We need the piece that hangs a robot's base motor and closes the greased gear room above it. Datum: the arm's vertical axis, with the base's downward-facing seat at z = 0.

- The gear room's opening is R58, with a lobe 56 wide back to x = −89.5. The seat round it reaches R70, its lobe 90 wide to x = −97.
- Base threads: M5 on R63.5 at ±22.5°, ±67.5° and ±112.5°, and at x = −72, y = ±38. Two 5 mm pins at y = ±63.5; the one at −63.5 is relieved and locates along x only.
- Motor: axis at x = −61.5, face at z = −12, pilot Ø50 × 2.5, four M4 on Ø70 at 45°. Its pinion has a Ø25 hub from z = −6 to 3.
- A Ø40 cable tube turns on the main axis.
- A cable clamp hangs underneath on two M3 at x = 10, y = 29 and 63.

The gears push apart with under 200 N, and their centres must hold. Grease stays above. 1,200 a year.

The motor's face and the base's seat are 12 mm apart, so a flat 12 mm plate does the whole job. It is laser-cut from 6061-T6, and only the seats are milled.

The outline follows the seat at R69, which laps the R58 opening by 11 mm, enough for the M5 holes on R63.5.

Each shaft gets a lip seal. A 40×52×8 seal sits in an 8 mm deep pocket from below, round the cable tube. A 25×35×6 seal sits in a 6 mm pocket from above, round the pinion's hub. Under it the motor's pilot has a 3.5 mm recess, so 2.5 mm of plate remains between the two.

The gear centres depend on the pins, not on the screws. The pin holes are reamed to 5.02 mm, while the M5 holes have 0.5 mm of clearance. The motor's M4 threads are blind, so no grease leaks through them.

The part in CadQuery (millimetres):

```python
"""Motor mount. Here z counts from the base's underside, so the base's seat is at z = 142 and the motor's face at z = 130."""

import math
import cadquery as cq

LEAD = 0.5
PITCH = {2.5: 0.45, 3: 0.5, 4: 0.7, 5: 0.8, 6: 1, 8: 1.25, 10: 1, 12: 1}  # 10 and 12 are fine threads
CORE = {2.5: 2.05, 3: 2.5, 4: 3.3, 5: 4.2, 6: 5, 8: 6.8, 10: 9, 12: 11}
CLEAR = {2.5: 2.9, 3: 3.4, 4: 4.5, 5: 5.5, 6: 6.6}
TRUNK_PITCH = 34
BASE_CLAMP_X, BASE_CLAMP_Y = 10, 46  # middle of the cable clamp under the plate
GEAR_M = 1.5
PINION_TEETH = 29
WHEEL_TEETH = 53
S_MOTOR_X = -GEAR_M * (PINION_TEETH + WHEEL_TEETH) / 2
MOUNT_Z = 130
MOUNT_TOP = 142
MOUNT_R = 69
MOUNT_HALF = 44
MOUNT_BACK = -96
MOUNT_CORNER = 31
TUBE_D = 40
MOTOR_PILOT, MOTOR_PCD, MOTOR_M = 50, 70, 4


def polar(r, angle):
    return r * math.cos(math.radians(angle)), r * math.sin(math.radians(angle))


def spun(points):
    """The solid of revolution about z through (radius, z)."""
    return cq.Workplane("XZ").polyline(points).close().revolve(360, (0, 0), (0, 1))


def seat(d, depth):
    """A fit's seat sunk upward from z = 0, with its lead-in."""
    return spun([(0, 0), (d / 2 + LEAD, 0), (d / 2, LEAD), (d / 2, depth), (0, depth)])


def tapped(places, m, engaged, point=140):
    """Blind threads for screws that go in so far."""
    thread = round(engaged + 1.6 * PITCH[m], 1)
    depth = round(thread + 1.7 * PITCH[m], 1)
    r = CORE[m] / 2
    tip = depth + r / math.tan(math.radians(point / 2))
    hole = spun([(0, 0), (m / 2, 0), (m / 2, thread), (r, thread), (r, depth), (0, tip)]).val()
    return places.eachpoint(lambda loc: hole.moved(loc), True)


MOUNT_SCREWS = [polar(63.5, a) for a in (22.5, 67.5, 112.5, -112.5, -67.5, -22.5)] + [(-72, s * 38) for s in (1, -1)]
MOUNT_DOWELS = [(0, s * 63.5) for s in (1, -1)]
MOUNT_T = MOUNT_TOP - MOUNT_Z

# A circle with a square lobe toward -x
lobe = (
    cq.Workplane("XY", origin=(MOUNT_BACK / 2, 0, MOUNT_Z))
    .rect(-MOUNT_BACK, 2 * MOUNT_HALF)
    .extrude(MOUNT_T)
    .edges("|Z")
    .fillet(MOUNT_CORNER)
)
neck_x = -math.sqrt(MOUNT_R**2 - MOUNT_HALF**2)
mount = (
    cq.Workplane("XY", origin=(0, 0, MOUNT_Z))
    .circle(MOUNT_R)
    .extrude(MOUNT_T)
    .union(lobe)
    .edges("|Z")
    .filter(lambda e: abs(e.Center().x - neck_x) < 1e-3)
    .fillet(10)
)

# Through holes
mount = (
    mount
    .pushPoints([(0, 0)]).circle((TUBE_D + 3) / 2).cutBlind(MOUNT_T)
    .pushPoints([(S_MOTOR_X, 0)]).circle(28 / 2).cutBlind(MOUNT_T)
    .pushPoints(MOUNT_SCREWS).circle(CLEAR[5] / 2).cutBlind(MOUNT_T)
    .pushPoints(MOUNT_DOWELS).circle(5.02 / 2).cutBlind(MOUNT_T)
)

# Seats
mount = (
    mount
    .cut(seat(52, 8).translate((0, 0, MOUNT_Z)))
    .cut(seat(MOTOR_PILOT, 3.5).translate((S_MOTOR_X, 0, MOUNT_Z)))
    .cut(seat(35, 6).rotate((0, 0, 0), (1, 0, 0), 180).translate((S_MOTOR_X, 0, MOUNT_TOP)))
)

# Threads for the motor and the cable clamp
motor_screws = cq.Workplane("XY", origin=(S_MOTOR_X, 0, MOUNT_Z)).polarArray(MOTOR_PCD / 2, 45, 360, 4)
clamp_screws = cq.Workplane("XY", origin=(BASE_CLAMP_X, BASE_CLAMP_Y, MOUNT_Z)).pushPoints(
    [(0, s * TRUNK_PITCH / 2) for s in (1, -1)]
)
mount = mount.cut(tapped(motor_screws, MOTOR_M, 6)).cut(tapped(clamp_screws, 3, 5))

result = mount
```
